This cover closes the left drive of a tracked toy and carries both its wheels. Datum: x outward from the toy's centreline, y rearward from midway between axles, z from the ground; mm.

- Inner half: joint at x 41, with a 1.5 high lip. Thread-forming screws 2.6 × 8, their heads seated at x 39.6, come from inboard at (y, z) (−58, 47), (−14, 39), (55, 49).
- Wheels at y ±57.5, z 33. Each has an 8 mm journal from its hub face at x 68.7 inward to x 57.3; the last 3.4 has flats.
- Front journal: held by a 10 mm flange at x 57.3.
- Rear journal: held by a nut whose face is at x 60.7. The nut's rim, 11.8 inside, reaches to x 64.6. A clutch turns round it and needs 18.7 diameter up to x 64.8.
- Wheels are hollow to 24 radius, except for two screw wells in each, which with their screw heads stand in to x 63.4 and leave 13.7 radius free; the track's inner edge is at x 57.
- Gearbox lid: x 51.6, to be held down. Its middle line runs 40 forward from the rear axle, rising at 18°; the lid is 19.3 wide along the first 30 and 10 wide along the rest. Its two screw heads, at (y, z) (68.7, 29.4) and (12.8, 47.5), reach x 53.75.
- Load: 30 N upward on a rim at x 83.5.
- Quantity: 50,000 a year.

The landing load acts 15 mm outside any bearing that fits here, so the bearings should reach as far into the wheels as they can. Two noses run out to x 68.4, while the rest of the skin stops at x 55.5, 1.5 mm inside the track.

ABS is moulded with a 1.6 mm skin and 2.2 mm side walls, which the lip's recess halves at the joint. The bores are plain, 8.2 mm at the mouth, and 7.4 mm long on the journal's round part. The front bore is relieved to 8.7 mm over the flats, whose edges would otherwise scrape it. Each wheel has 0.3 mm of clearance at either end of its bearing.

The rear bearing is a thin sleeve that stands inside the nut's rim, so bearing and clutch share the same length. The room round the clutch is 19.3 mm across.

Three studs end 0.05 mm above the gearbox lid and keep the gearbox on its seats once the housing is closed.

The part in CadQuery (millimetres):

```python
"""Outer housing left."""

import math
import cadquery as cq

LEFT = (1, 0, 0)
RIGHT = (-1, 0, 0)
WALL = 1.6
DRAFT, CORE_DRAFT = 1.0, 0.6
PLAY = 0.2
PILOT = 2.1
BOSS_D = 5.4
FLANGE_D = 10  # head of the idler screws
AXLE_Y, AXLE_Z, TRACK_X = 57.5, 33, 71.5
JOURNAL_D = 8
JOURNAL_END = 14.2
FLATS_L = 3.4
IDLER_RELIEF = 8.7  # the flats run free in it, so that an idler bears on its round only
THRUST = 2.8
END_PLAY = 0.3
TRAIN_ANGLE = 18  # the line of shafts rises toward the motor
CASE_X = 34.8
CASE_H = 15.3
LID_T = 1.5
LOBE_R = 7.9
NUT_R = 7.15
NUT_WALL = 1.25
FINGER_TIP = 1.45
EXTENDER_H = 12.8
POD_SPLIT = 41
POD_OUT = 55.5
POD_RIM = 2.2
POD_LIP = 1.5
POD_OUTLINE = [(-69, 23.5), (-46, 23.5), (-39, 30), (23, 30), (50, 19.5), (76, 19.5), (76, 46), (54, 60.5), (-65, 60.5), (-69, 57)]
POD_CHAMFER = ((43, 0, 60.5), (0.64, 0, 1))
POD_SCREWS = [(-58, 47), (-14, 39), (55, 49)]


def slope(angle):
    return math.tan(math.radians(angle))


def peg(at, d, length, way, draft):
    """A round feature of diameter d at its start, which widens along its way by the draft."""
    cone = cq.Solid.makeCone(d / 2, d / 2 + length * slope(draft), length, cq.Vector(at), cq.Vector(way))
    return cq.Workplane(obj=cone)


def boss(tip, length, way):
    """A screw boss, from its tip to its root."""
    return peg(tip, BOSS_D, length, way, CORE_DRAFT)


def pilot(mouth, depth, way):
    """The cored hole of a thread-forming screw, with its lead-in."""
    return peg(mouth, PILOT + 0.1, depth, way, -CORE_DRAFT).union(peg(mouth, PILOT + 0.7, 0.4, way, -45))


def behind(body, facet, inset=0.0):
    """What is left of a body behind a facet, which is a point and an outward direction."""
    plane = cq.Plane(origin=facet[0], xDir=(0, 1, 0), normal=facet[1])
    return body.cut(cq.Workplane(plane).workplane(offset=-inset).rect(400, 400).extrude(50))


OUTPUT_TOP = CASE_H + LID_T + PLAY


def pod_half(end, inset=0.0):
    wire = cq.Wire.makePolygon([cq.Vector(POD_SPLIT, y, z) for y, z in POD_OUTLINE], close=True)
    wire = wire.fillet(4, wire.Vertices())
    if inset:
        wire = wire.offset2D(-inset, "intersection")[0]
    return (
        cq.Workplane("YZ", origin=(POD_SPLIT, 0, 0))
        .newObject([wire])
        .toPending()
        .extrude(end - POD_SPLIT, taper=DRAFT)
    )


NOSE_END = TRACK_X - THRUST - END_PLAY
JOURNAL_X = TRACK_X - JOURNAL_END
EXTENDER_X = CASE_X + OUTPUT_TOP + PLAY
BEARING_X = JOURNAL_X + FLATS_L + END_PLAY  # both bores start beyond the journal's flats
BEARING_NOSES = [(-AXLE_Y, JOURNAL_X + END_PLAY, FLANGE_D + 1), (AXLE_Y, EXTENDER_X + EXTENDER_H + 0.6, 2 * (LOBE_R + FINGER_TIP + END_PLAY))]


def outer_housing_body(inset=0.0):
    """The outer housing's skin, or with inset the room in it."""
    body = behind(pod_half(POD_OUT - inset, POD_RIM if inset else 0), POD_CHAMFER, inset)
    return body if inset else body.faces(">X").edges().fillet(1.2)


def bearing_bore(y):
    mouth = (NOSE_END, y, AXLE_Z)
    return peg(mouth, JOURNAL_D + PLAY, NOSE_END - BEARING_X, RIGHT, -CORE_DRAFT).union(peg(mouth, JOURNAL_D + 0.9, 0.5, RIGHT, -45))


def make_outer_housing_left():
    part = outer_housing_body()
    for y, start, room in BEARING_NOSES:
        part = part.union(peg((start + WALL, y, AXLE_Z), room + 2 * WALL, start + 2 * WALL - POD_OUT, RIGHT, 3))
        part = part.union(peg((NOSE_END, y, AXLE_Z), JOURNAL_D + 3.5, NOSE_END - start - 0.5, RIGHT, DRAFT))
    part = part.cut(outer_housing_body(WALL)).cut(pod_half(POD_SPLIT + POD_LIP + PLAY, POD_RIM / 2 - 0.05))
    for y, start, room in BEARING_NOSES:
        part = part.cut(peg((start, y, AXLE_Z), room, start - POD_OUT + 2 * WALL, RIGHT, CORE_DRAFT))
    # the rear bearing stands in the nut's rim
    part = part.union(peg((BEARING_X, AXLE_Y, AXLE_Z), 2 * (NUT_R - NUT_WALL - 0.45), NOSE_END - BEARING_X - 2, LEFT, CORE_DRAFT))
    part = part.cut(bearing_bore(-AXLE_Y)).cut(bearing_bore(AXLE_Y))
    part = part.cut(peg((BEARING_X, -AXLE_Y, AXLE_Z), IDLER_RELIEF, FLATS_L + 1, RIGHT, CORE_DRAFT))
    for y, z in POD_SCREWS:
        part = part.union(boss((POD_SPLIT, y, z), POD_OUT - POD_SPLIT - 1, LEFT))
        part = part.cut(pilot((POD_SPLIT, y, z), POD_OUT - POD_SPLIT - 2, LEFT))
    angle = math.radians(180 - TRAIN_ANGLE)
    gearbox = cq.Plane(origin=(CASE_X, AXLE_Y, AXLE_Z), xDir=(0, math.cos(angle), math.sin(angle)), normal=LEFT)
    for u, v in ((15, -5), (15, 5), (35.5, 0)):  # studs that hold the gearbox down
        part = part.union(peg(gearbox.toWorldCoords((u, v, CASE_H + LID_T + 0.05)), 2, 3, LEFT, 3))
    return part


result = make_outer_housing_left()
```
